This part closes the top of a reception robot's body, under its turning head, and is in full view. Zero is the plane of the body's rim, on the robot's axis.

- Rim: 4 mm wall, outside half width 197 mm, half depth 122 mm, superellipse exponent 2.3, each half centred 10 mm past the side seam.
- Neck: a fixed collar offers a 58 mm seat at +1 mm and a 52 mm spigot up to +5 mm, which should centre your part.
- Head: its 104 mm neck skirt turns with its lower edge at +9.5 mm. In warmth the body rises 2.2 mm toward it.
- Beyond 130 mm to either side, a fixed support ring lies 12 to 23 mm inside the rim and reaches up to +8 mm. It stays 2 mm clear of your part, and polyurethane sealant fills that gap.

Visitors lean on it with 200 N, 150 mm to the side. 100 a year, no steel moulds.

A large, smooth, visible cover at 100 a year suits vacuum forming: 4 mm ABS on a cheap mould, then routed and painted.

The neck hole is 52.4 mm, which centres the cover on the spigot with 0.2 mm a side. The surface stands 8 mm above the rim and is dished by 3 mm from 78 mm radius inward. That puts it at +5 mm by the neck, about 4.3 mm under the skirt after the glue line, and leaves 2 mm when the body has grown.

Toward the corners it climbs in two smooth rises of 10 and 11 mm. Curved sheet gives less under a leaning hand than flat sheet. The support ring's outer edge passes 35 mm outside that spot and 2 mm under the sheet, so it helps only through the sealant between them. At its inner edge, 24 mm from the spot, the gap is about 10 mm. The edge rounds down to meet the body's rim.

CAD program (FreeCAD, mm):

```python
"""Shoulder top. Z counts from the floor: the plane of the body's rim, the brief's zero, is at Z = 998."""

import FreeCAD as App
import Part
from FreeCAD import Vector
import math

TOP = 998
WALL = 4
PAST = 10  # each half's section is centred this far past the parting, for draft
RIM = (197, 122, 2.3)  # half width, half depth and exponent of the body's section at TOP
SHOULDER_H, SHOULDER_RISES = 8, [(60, 130, 10), (106, 156, 11)]  # height round the neck; from, to and height of each rise toward the corners
SHOULDER_ROUND = 0.11  # share of the way from rim to neck in which the edge rounds over
DISH_R, DISH_DEPTH = 78, 3  # 4.3 under the turning head: the shell outgrows the frame by 2.2 in 30 K
NECK_R = 52
YOKE_SPIGOT_D = 52
NECK_HOLE = YOKE_SPIGOT_D + 0.4


def polar(r, angle):
    return r * math.cos(math.radians(angle)), r * math.sin(math.radians(angle))


def half_section(z, a, b, n):
    """The curve of one half of the body's section, facing -Y: a cubic spline with set end tangents."""
    points = []
    for k in range(17):
        c, s = polar(1, 180 * k / 16)
        r = (abs(c) ** n + abs(s) ** n) ** (-1 / n)
        points.append(Vector(a * r * c, PAST - (b + PAST) * r * s, z))
    step = math.pi * (b + PAST) / 16
    tangents = [Vector(0, -step, 0)] + [Vector(0, 0, 0) for _ in range(15)] + [Vector(0, step, 0)]
    for _ in range(40):  # settles on the tangents that make the curvature continuous
        for k in range(1, 16):
            tangents[k] = ((points[k + 1] - points[k - 1]) * 3 - tangents[k - 1] - tangents[k + 1]) * 0.25
    poles = []
    for p, t in zip(points, tangents):
        poles += [p - t * (1 / 3), p + t * (1 / 3)]
    poles[0], poles[-1] = points[0], points[-1]
    curve = Part.BSplineCurve()
    curve.buildFromPolesMultsKnots(poles, [4] + [2] * 15 + [4], [float(k) for k in range(17)], False, 3)
    return curve


def on_skin(curve, bearing):
    """The point where a level ray from the axis leaves that half, for bearings from 0 to 90."""
    way = Vector(*polar(1, bearing - 90), 0)
    low, high = 0.0, 8.0
    for _ in range(50):
        middle = (low + high) / 2
        p = curve.value(middle)
        if way.x * p.y - way.y * p.x > 0:
            low = middle
        else:
            high = middle
    return curve.value((low + high) / 2)


def ease(value, start, end):
    """Runs smoothly from 0 at start to 1 at end."""
    t = min(max((value - start) / (end - start), 0), 1)
    return t * t * (3 - 2 * t)


def shoulder_point(rim, angle, share):
    """A point of the shoulder's outer face, that share of the way from a point of the rim to the neck."""
    neck = Vector(*polar(NECK_R, angle), TOP)
    p = rim + (neck - rim) * share
    height = SHOULDER_H + sum(rise * ease(abs(p.x), start, end) for start, end, rise in SHOULDER_RISES)
    height -= DISH_DEPTH * ease(math.hypot(p.x, p.y), DISH_R, NECK_R)
    return p + Vector(0, 0, height * (1 - math.exp(-share / SHOULDER_ROUND)) / (1 - math.exp(-1 / SHOULDER_ROUND)))


def closed_spline(points):
    curve = Part.BSplineCurve()
    curve.interpolate(Points=points, PeriodicFlag=True, Parameters=[float(k) for k in range(len(points) + 1)])
    return Part.Wire([curve.toShape()])


def shoulder(inset=0.0):
    """The shoulder top as a solid: rings from the body's rim to the neck."""
    count, (a, b, n) = 40, RIM
    section = half_section(TOP, a, b, n)
    angles = [360 * (k + 0.5) / count for k in range(count)]
    rims = []
    for angle in angles:
        c, s = polar(1, angle)
        p = on_skin(section, round(math.degrees(math.atan2(a * abs(c), b * abs(s))), 3))
        rims.append(Vector(math.copysign(p.x, c), math.copysign(p.y, s), TOP))
    rings = []
    for share in (0, 0.04, 0.1, 0.17, 0.25, 0.34, 0.44, 0.54, 0.64, 0.74, 0.83, 0.92, 1):
        ring = [shoulder_point(rim, angle, share) for rim, angle in zip(rims, angles)]
        inward = [shoulder_point(rim, angle, share + 0.01) - p for rim, angle, p in zip(rims, angles, ring)]
        normals = [(ring[(k + 1) % count] - ring[k - 1]).cross(inward[k]).normalize() if share < 1 else Vector(0, 0, 1) for k in range(count)]
        rings.append([p - normal * inset for p, normal in zip(ring, normals)])
    if inset:
        rings = [[Vector(p.x + q.x, p.y + q.y, TOP - 8) for p in rings[0] for q in [Vector(p.x, p.y, 0).normalize() * 3]]] + rings
    return Part.makeLoft([closed_spline(ring) for ring in rings], True, False, False, 8)


part = shoulder().cut(shoulder(WALL))
part = part.cut(Part.makeCylinder(NECK_HOLE / 2, 40, Vector(0, 0, TOP - 20)))

result = part.removeSplitter()
Part.show(result)
```
